The turret of a six-axis arm for 20 kg turns ±155 degrees on a foot and carries the shoulder. Measure from the turning axis and the foot's underside: X forward, Y up, Z toward the upper arm. The first reducer bears at Y 242, with a spigot 212 x 10 mm and twelve M8 on 236. Its servo stands at Z -87, Y 340, 130 mm square, pilot 110, four M8 on 145; its pinion drives a greased wheel, 144 mm across, at Y 254 to 270. The shoulder reducer, 240 mm across, seats at X 170, Y 490, Z 62, spigot 190, twelve M10 on 216; its servo has the same pilot and screws, at Z -15. A 50 mm cable tube rises on the axis to Y 332; above it a grommet for the cables sits in a 42 mm hole, from Y 336. A post on the foot, 139 to 217 mm behind the axis and 249 high, ends the turn. Tipping reaches 2 kN m. Outdoors; 40 a year.

Drum, shoulder seat and two servo seats have to stay in line under 2 kN m, so I make them one casting in ductile iron. Sand casting suits 40 a year, and a core forms the drum's hollow. Four set-ups mill the seats.

The lower drum is the gears' grease chamber, 216 mm wide inside and closed at Y 324. Its twelve M8 see at most 4 x 2,000 / (12 x 0.236) = 2.8 kN each from tipping. A lip seal in its roof runs on the cable tube. Two of the first servo's M8 holes, drilled 17.5 mm deep, break through the 16 mm of iron above the chamber, and the shoulder servo's four open into its reducer's grease. Both servos' screws therefore go in with thread sealant.

Above it an upright plate, from Z -12 to 62, carries the shoulder. It stays 10 mm clear of the first servo's side. A pocket from behind leaves a 14 mm web, with a window of 116 x 50 mm for the cables.

Two M12 threads under a foot at the front, at X 152 and 182, hold buffers that meet the post. The foot's underside has a draft of 1.5 degrees either way from Z 0: on the cast skin a 23 mm buffer would stand on a ridge, with 0.3 mm of air at its edges. Both seats are therefore spot-faced in the drum's set-up, 25 mm wide and down to Y 258.5. That takes off 1.5 mm at the ridge and 1.2 at the edges, so they clean up even where the sand casting is a millimetre off. The reducers' bores have long lead-ins for their O-rings.

The model, in CadQuery:

```python
"""Turret."""

import math
import cadquery as cq

FINE = {22: 1.5, 25: 1.5}  # of unions and glands
PITCH = {3: 0.5, 4: 0.7, 5: 0.8, 6: 1, 8: 1.25, 10: 1.5, 12: 1.75, 16: 2, 20: 2.5, **FINE}  # ISO 261
DRAFT = 1.5  # of the castings
SEAL_W = 7
J2_X = 170
J2_Z = 490
SERVO_SIDE, SERVO_PILOT, SERVO_BOSS, SERVO_PCD = 130, 110, 5, 145  # 2 kW and 3 kW
# A cycloidal reducer: its flange stands on the seat.
CYCLOID_SEAT, CYCLOID_PCD, CYCLOID_SPIGOT, CYCLOID_DEPTH = 62, 216, 190, 30
CYCLOID_START = 22.5  # angle of the flange's first screw
CYCLOID_SCREWS = 12
MOTOR_Z = -15
LEAD_IN, LEAD_IN_ANGLE = 3, 20  # wherever an O-ring or a seal's lip is pushed on
LEAD_IN_R = LEAD_IN * math.tan(math.radians(LEAD_IN_ANGLE))
SMALL_CORD = 2
GREASE_R = 71
J1_TOP = 242
J1_SPIGOT = 212
J1_SPIGOT_H = 10
J1_CASE_PCD = 236
J1_VENT_AT = (-83, 336, -45)
MODULE = 2
PINION_TEETH = 17
WHEEL_TEETH = 70
J1_OFFSET = MODULE * (PINION_TEETH + WHEEL_TEETH) / 2
TUBE_D = 50
TUBE_SEAL = 65
BOOT_D = 42
BOOT_Z0 = 336
BOOT_Z1 = 349
DRUM = [(129, J1_TOP), (129, 255), (140, 257), (140, 277), (122, 287), (119, 332), (110, 336), (0, 344)]  # radius, height
CHAMBER_R, CHAMBER_TOP, J1_MOTOR_Z, J1_PAD_W, J1_PAD_Z = 108, 324, 340, 140, 296
TURRET_BACK, TURRET_RIM, TURRET_R = -12, 14, 127
TURRET_OUTLINE = [(-116, 325), (34, 596), (110, 628), (J2_X, J2_Z), (268, 420), (222, 345), (198, 290), (198, 257), (112, 257), (112, 325)]
TURRET_POCKET = [(-88, 346), (44, 584), (66, 592), (44, 530), (44, 440), (100, 372), (100, 346)]
TURRET_WINDOW = (2, 374, 116, 50)  # middle, length, height
ZERO_PAD_R, ZERO_PAD_ANGLE, ZERO_PAD_H, EARTH_AT, GREASE_AT = 149, 191, 8, (20, 500), (28, 305)
BUFFER_SCREW, BUFFER_THREAD = 12, 26
BUFFER_XS = (152, 182)
BUFFER_Y = 258.5
SPOT_DEPTH = 4
MARK_D, MARK_DEPTH = 3, 2  # a dot on each side of a joint; the two meet at its zero


def polar(r, angle, at=(0, 0)):
    return at[0] + r * math.cos(math.radians(angle)), at[1] + r * math.sin(math.radians(angle))


def on_y(y, at=(0, 0)):
    """A workplane across y, with its normal down -y."""
    return cq.Workplane("XZ", origin=(at[0], y, at[1]))


def on_z(z, at=(0, 0)):
    return cq.Workplane("XY", origin=(*at, z))


def oblong(l, w, radius):
    return cq.Sketch().rect(l, w).vertices().fillet(radius)


def turned(axis, profile):
    """Revolves points (radius, height) about the y axis of a workplane."""
    return axis.polyline(profile).close().revolve(360, (0, 0), (0, 1))


def tapped(mouths, size, depth):
    """Blind threads and their core holes; the sign of the depth is along the workplane's normal."""
    core = depth + math.copysign(2 * PITCH[size], depth)
    return mouths.circle(size / 2).extrude(depth).union(mouths.circle((size - PITCH[size]) / 2).extrude(core))


PINION_R = MODULE * (PINION_TEETH + 2) / 2
J2_AT, J1_MOTOR_AT = (J2_X, J2_Z), (0, -J1_OFFSET)
ZERO_PAD = polar(ZERO_PAD_R, ZERO_PAD_ANGLE, J2_AT)
TURRET_FACE = CYCLOID_SEAT
GREASE_Z = DRUM[5][0] - 4


def turret_skin():
    skin = turned(cq.Workplane("XY"), [(0, J1_TOP), *DRUM])
    for depth in (TURRET_FACE, TURRET_BACK):
        skin = skin.union(cq.Workplane("XY").polyline(TURRET_OUTLINE).close().extrude(depth, taper=DRAFT))
    for depth in (TURRET_FACE, MOTOR_Z):
        skin = skin.union(on_z(0, J2_AT).circle(TURRET_R).extrude(depth, taper=DRAFT))

    # pad of the J1 servo
    servo_pad = (
        on_z(0, (0, (J1_MOTOR_Z + J1_PAD_Z) / 2 + 2))
        .placeSketch(oblong(J1_PAD_W, J1_MOTOR_Z - J1_PAD_Z + 8, 6))
        .extrude(-J1_OFFSET - J1_PAD_W / 2, taper=DRAFT)
    )
    # zero mark of J2
    zero_pad = on_z(TURRET_FACE - 1, ZERO_PAD).placeSketch(oblong(22, 20, 3)).extrude(ZERO_PAD_H + 1, taper=5)

    pocket = (
        on_z(TURRET_BACK)
        .placeSketch(cq.Sketch().polygon([*TURRET_POCKET, TURRET_POCKET[0]]).vertices().fillet(6))
        .extrude(TURRET_FACE - TURRET_RIM - TURRET_BACK, taper=DRAFT)
        .faces(">Z").edges().fillet(4)
    )
    # the conduit comes out here
    window = (
        on_z(TURRET_FACE, TURRET_WINDOW[:2])
        .placeSketch(oblong(*TURRET_WINDOW[2:], 16))
        .extrude(-TURRET_RIM - 1, taper=3)
    )
    well = (
        on_z(TURRET_FACE, J2_AT)
        .circle(CYCLOID_SPIGOT / 2 - 3)
        .extrude(1 - TURRET_FACE, taper=DRAFT)
        .faces("<Z").edges().fillet(6)
    )
    return skin.union(servo_pad).union(zero_pad).cut(pocket).cut(window).cut(well)


def turret_room():
    """The grease chamber of the J1 gears."""
    neck = J1_SPIGOT / 2 - 3
    return turned(cq.Workplane("XY"), [
        (0, J1_TOP - 1), (neck, J1_TOP - 1), (neck, J1_TOP + J1_SPIGOT_H - 2), (CHAMBER_R, J1_TOP + J1_SPIGOT_H),
        (CHAMBER_R, CHAMBER_TOP - 8), (CHAMBER_R - 8, CHAMBER_TOP), (0, CHAMBER_TOP)])


def seat_bore(axis, d, mouth, depth, sealed=False):
    """A bore with a lead-in of 0.5; sealed, with the long one that an O-ring needs."""
    wide, long = (LEAD_IN_R, LEAD_IN) if sealed else (0.5, 0.5)
    end = mouth + depth
    return turned(axis, [(0, mouth), (d / 2 + wide, mouth), (d / 2, mouth + math.copysign(long, depth)), (d / 2, end), (0, end)])


SERVO_GLAND, SERVO_GLAND_H = SERVO_PILOT + 2.8 * SMALL_CORD, 0.75 * SMALL_CORD


def servo_seat(axis, mouth, depth):
    """The pilot bore of a large servo, and the step for the O-ring under its flange."""
    step = math.copysign(SERVO_GLAND_H, depth)
    gland = turned(axis, [(0, mouth), (SERVO_GLAND / 2, mouth), (SERVO_GLAND / 2, mouth + step), (0, mouth + step)])
    return gland.union(seat_bore(axis, SERVO_PILOT, mouth + step, depth - step))


def make_turret():
    j1_axis = cq.Workplane("XY")
    j1_motor_axis = cq.Workplane("XY", origin=(0, 0, -J1_OFFSET))
    j2_axis = cq.Workplane("XZ", origin=(J2_X, J2_Z, 0))
    motor_room = cq.Workplane("XY", origin=(-J1_PAD_W / 2 - 2, J1_MOTOR_Z, -2 * J1_OFFSET)).box(
        J1_PAD_W + 4, 10, J1_OFFSET + SERVO_SIDE / 2 + 2, centered=False)

    turret = (
        turret_skin()
        .cut(turret_room())
        .cut(seat_bore(j1_axis, J1_SPIGOT, J1_TOP, J1_SPIGOT_H + 1, sealed=True))
        .cut(on_y(CHAMBER_TOP - 1).circle(TUBE_SEAL / 2).extrude(-SEAL_W - 1))
        .cut(on_y(CHAMBER_TOP).circle(TUBE_D / 2 + 1).extrude(CHAMBER_TOP - BOOT_Z0))
        .cut(on_y(BOOT_Z0).circle(BOOT_D / 2).extrude(BOOT_Z0 - BOOT_Z1))
        .cut(motor_room)
        .cut(servo_seat(j1_motor_axis, J1_MOTOR_Z, -SERVO_BOSS - 1))
        .cut(on_y(J1_MOTOR_Z, J1_MOTOR_AT).circle(PINION_R + 1).extrude(J1_MOTOR_Z - J1_PAD_Z))
        .cut(seat_bore(j2_axis, CYCLOID_SPIGOT, TURRET_FACE, -CYCLOID_DEPTH - 1, sealed=True))
        .cut(servo_seat(j2_axis, MOTOR_Z, 17))
    )

    # J1: case, buffers, servo and vent
    buffers = [(x, 0) for x in BUFFER_XS]
    vent_at = (J1_VENT_AT[0], J1_VENT_AT[2])
    turret = (
        turret
        .cut(tapped(on_y(J1_TOP).polarArray(J1_CASE_PCD / 2, 15, 360, 12), 8, -18))
        # the foot's draft would leave a ridge under each buffer
        .cut(on_y(BUFFER_Y - SPOT_DEPTH).pushPoints(buffers).circle(BUFFER_SCREW + 0.5).extrude(-SPOT_DEPTH))
        .cut(tapped(on_y(BUFFER_Y).pushPoints(buffers), BUFFER_SCREW, -BUFFER_THREAD))
        .cut(tapped(on_y(J1_MOTOR_Z, J1_MOTOR_AT).polarArray(SERVO_PCD / 2, 45, 360, 4), 8, 15))
        .cut(on_y(J1_VENT_AT[1] + SPOT_DEPTH, vent_at).circle(10.5).extrude(SPOT_DEPTH))
        .cut(on_y(J1_VENT_AT[1], vent_at).circle(5).extrude(J1_VENT_AT[1] - CHAMBER_TOP))
    )

    # J2: case, servo and grease
    turret = (
        turret
        .cut(tapped(on_z(TURRET_FACE, J2_AT).polarArray(CYCLOID_PCD / 2, CYCLOID_START, 360, CYCLOID_SCREWS), 10, -19))
        .cut(on_z(MOTOR_Z, J2_AT).polarArray(SERVO_PCD / 2, 45, 360, 4).circle(4).extrude(16))
        .cut(on_z(MOTOR_Z, J2_AT).polarArray(GREASE_R, 0, 360, 2).circle(3).extrude(16))
    )

    # earth, and grease of the J1 gears
    turret = (
        turret
        .cut(on_z(TURRET_FACE, EARTH_AT).circle(4).extrude(-TURRET_RIM - 1))
        .cut(on_z(GREASE_Z, GREASE_AT).circle(10).extrude(12))
        .cut(on_z(GREASE_Z, GREASE_AT).circle(5).extrude(-14))
    )

    # zero marks; the drill starts 1 above the face
    j1_mark = cq.Workplane("YZ", origin=(-DRUM[2][0] - 1, (DRUM[2][1] + DRUM[3][1]) / 2, 0))
    j2_mark = on_z(TURRET_FACE + ZERO_PAD_H + 1, ZERO_PAD)
    return (
        turret
        .cut(j1_mark.circle(MARK_D / 2).extrude(MARK_DEPTH + 1))
        .cut(j2_mark.circle(MARK_D / 2).extrude(-MARK_DEPTH - 1))
    )


result = make_turret()
```
